- Job: lets a bolt draw the end of one frame tube hard against the side of another without crushing the second.
- Datum: the point where the bolt's axis crosses the main tube's axis; plus is toward the joining tube.
- Main tube: steel, 76 × 3 mm, with a 22 mm hole through both walls. The bolt crosses it up to 20° off square.
- Joining tube: 50 × 2.5 mm, its end shaped to lie on the main tube. A threaded plug inside it runs from +52 to +77 mm.
- Bolt: M12 × 120 socket screw, head 18 mm across, entering from the minus side and tightened to about 25 kN.
- The part must stay in the main tube when the frame is taken apart.
- Indoors; 12 a year.

The 25 kN must not squeeze the 3 mm walls together, so the part is a thick sleeve right through the tube. It is turned from S235, which can be welded, and is welded all round to both walls from outside. Only these welds pass the bolt's pull to the tube: held at the outer wall alone, the sleeve would push that wall toward the other.

The outside is 21.8 mm, an easy fit in the 22 mm hole, and the bore is 13.5 mm for the M12. That leaves 230 mm², which 25 kN loads to 109 MPa. Under the bolt's 18 mm head only 111 mm² bear, at 225 MPa. That is just below the 235 MPa yield, so the bolt shouldn't be tightened further.

At 20° off square the tube's surface reaches 38 / cos 20° + 10.9 × tan 20° = 44.4 mm at the high side of the hole. The outer end sits at −46 mm, so it stands proud all round and gives the bolt head a square seat.

The inner end stops at +42 mm, 10 mm short of the plug, so the bolt closes the tubes and not the bush. The length is 88 mm. The bolt's tip reaches +74 mm, with 22 mm in the plug. Both outer edges have a 0.5 mm chamfer for entry.

CAD program (CadQuery, mm):

```python
"""Leg bush. Its outer end is on z = 0, which is -46 mm from the brief's datum; z runs toward the joining tube."""

import cadquery as cq

SADDLE_BOLT = 12
SADDLE_BUSH_D = 22
SADDLES = {"Leg": (46, 42, 52, 120), "Stay": (59, 59, 72, 150), "Tube": (26, 22, 28, 80)}
CLEAR = {3: 3.4, 4: 4.5, 5: 5.5, 6: 6.6, 8: 9, 10: 11, 12: 13.5, 16: 17.5}


def turned(profile):
    """Revolves the half section (radius, z) about z."""
    return cq.Workplane("XZ").polyline(profile).close().revolve(360, (0, 0), (0, 1))


def sleeve(d, bore, length, edge=0.3):
    return turned([(bore / 2, 0), (d / 2 - edge, 0), (d / 2, edge), (d / 2, length - edge), (d / 2 - edge, length), (bore / 2, length)])


def make_saddle_bush(kind):
    return sleeve(SADDLE_BUSH_D - 0.2, CLEAR[SADDLE_BOLT], sum(SADDLES[kind][:2]), 0.5)


result = make_saddle_bush("Leg")
```
